A small push toy rolls on two pairs of wheels. Each wheel carries a crank that swings a leg, and the two cranks of a pair must stay half a turn apart for the toy's life. This part joins the two wheels.

- Each acetal hub has a blind bore of 1.97 mm. It opens 4.4 mm from the toy's middle plane, with a flared mouth, and ends 9.5 mm from it. The hub is 4.2 mm across outside the bore.
- The cranks' angle is set by the assembly dies, so the part must accept the hubs at any angle.
- Torque between the hubs: 55 N·mm, when a child presses down with 30 N and one leg jams.
- Bending: 9 N at each tyre, 2.8 mm outboard of the middle of the hub's bearing.
- Indoor use with damp hands.
- 400,000 a year.

The hub leaves room for little more than 2 mm of shaft, so I choose steel. At 2 mm, 55 N·mm gives 35 MPa in shear and 9 N × 2.8 mm gives 32 MPa in bending, both low for C10C.

A smooth shank, only 0.03 mm larger than the bore, would have to hold the cranks' angle by friction alone. I roll a straight knurl on each end, with crests 2.15 mm across, so that they cut into the acetal and lock it at whatever angle the dies set. Each knurl is 4.2 mm long and starts 0.3 mm from the end, behind a chamfer that finds the bore. The middle stays plain.

The length is 19 mm, which meets both bore floors. Wire is cut, both ends are pointed in one blow, and the knurls are rolled; nothing needs turning. Zinc plating keeps off rust.

The part in CadQuery (millimetres):

```python
"""Axle. Knurled at both ends."""

from math import cos, pi, radians, sin
import cadquery as cq

KNURL_PITCH, KNURL_RISE = 0.3, 0.15  # straight knurl of the axle's ends; rise: how much larger than the shank its crests are rolled
LEAD = 0.3
AXLE_D, AXLE_L, KNURL_L = 2, 19, 4.5


def polar(r, angle):
    return r * cos(radians(angle)), r * sin(radians(angle))


def knurl(d, low, high):
    """The crests that the dies raise on a shank along z."""
    teeth = round(pi * d / KNURL_PITCH)  # the grooves that they sink between the crests are left out
    corners = [polar((d + KNURL_RISE * (-1) ** k) / 2, 180 * k / teeth) for k in range(2 * teeth)]
    return cq.Workplane("XY").workplane(offset=low).polyline(corners).close().extrude(high - low)


part = cq.Workplane("XY").cylinder(AXLE_L, AXLE_D / 2).edges("%CIRCLE").chamfer(LEAD)
for low in (LEAD - AXLE_L / 2, AXLE_L / 2 - KNURL_L):
    part = part.union(knurl(AXLE_D, low, low + KNURL_L - LEAD))

result = part
```
